At the middle of a soldering robot's bridge, something has to end the strokes of two heads, left and right, and hold up the centre of a long cover; 200 a year. From the rail seat at mid-length, two rails 15 mm wide and 12.5 mm high run through at z = ±25.5, the seat is free from z = 35 to a lip at 43.5 on both sides, and the cover's back lies 34 mm ahead, held by M4 screws at z = ±18.5. Each head's travel ends with its face 41 mm from mid-length; just beyond, it strikes through two pads, 16 x 8 mm and 6 mm thick, centred 28 mm ahead at z = ±23, with a peak of about 1 kN, while 8 mm buffer rods must pass at z = 0, 28 mm ahead, and a key must reach four M4 belt-tension screws behind, at x = ±20 and z = ±8.

The rails are continuous, so the stop has to bridge them. Two 7 mm legs stand outside the rails, and the body clears the rail tops by 1 mm.

I mill it from 6061-T6, 68 mm long, which puts the pads' faces 1 mm beyond the travel. The blow lands 28 mm above the seat, a moment of about 28 N m. Four M3 screws in each leg take it, the worst with roughly 135 N of pull, tipping about the far edge. Their heads sit on steps 10 mm behind the cover.

A channel 26 mm high and 12 mm deep lets the buffer rods through. Behind it a 54 x 24 mm window exposes all four tension screws, so the belts can be set with the stop in place. The solid bands above and below the channel carry the pads on their ends and the cover's threads on their front.

The part in CadQuery (millimetres):

```python
"""Centre stop. y = 0 is the cover's back face; y runs back to the rail seat at y = 34."""

import cadquery as cq


def pair(half, middle=0):
    return (middle - half, middle + half)


CLEAR = {3: 3.4, 4: 4.5, 5: 5.5, 6: 6.6, 8: 9}
EG15 = dict(rail=(15, 12.5, 60, 4, 7.5, 5.3))
COLUMN_FRONT = 494
BEAM_Y = 528
X_COVER_SCREW_Z = pair(18.5)
STOP_HALF = 34
STOP_STEP = 10
STOP_T = BEAM_Y - COLUMN_FRONT
STOP_SCREWS = [(x, z) for x in pair(6, -16) + pair(6, 16) for z in pair(39)]

span = STOP_T - EG15["rail"][1] - 1
upper = [(12, 13), (0, 13), (0, 33), (STOP_STEP, 33), (STOP_STEP, 42.5), (STOP_T, 42.5), (STOP_T, 35.5), (span, 35.5)]
stop = (
    cq.Workplane("YZ", origin=(-STOP_HALF, 0, 0))
    .polyline([*upper, *((y, -z) for y, z in reversed(upper))])
    .close()
    .extrude(2 * STOP_HALF)  # the buffer rods pass through its channel
)

# a key and a spring balance reach both tensioners
window = cq.Workplane("XZ").rect(54, 24).extrude(-STOP_T).edges("|Y").fillet(5.5)
stop = stop.cut(window)

stop_screws = (
    cq.Workplane("XZ", origin=(0, STOP_STEP, 0))
    .pushPoints(STOP_SCREWS)
    .circle(CLEAR[3] / 2)
    .extrude(-STOP_T)
)
cover_screws = (
    cq.Workplane("XZ")
    .pushPoints([(0, z) for z in X_COVER_SCREW_Z])
    .circle(4 / 2)
    .extrude(-10)
)
stop = stop.cut(stop_screws).cut(cover_screws)

result = stop
```
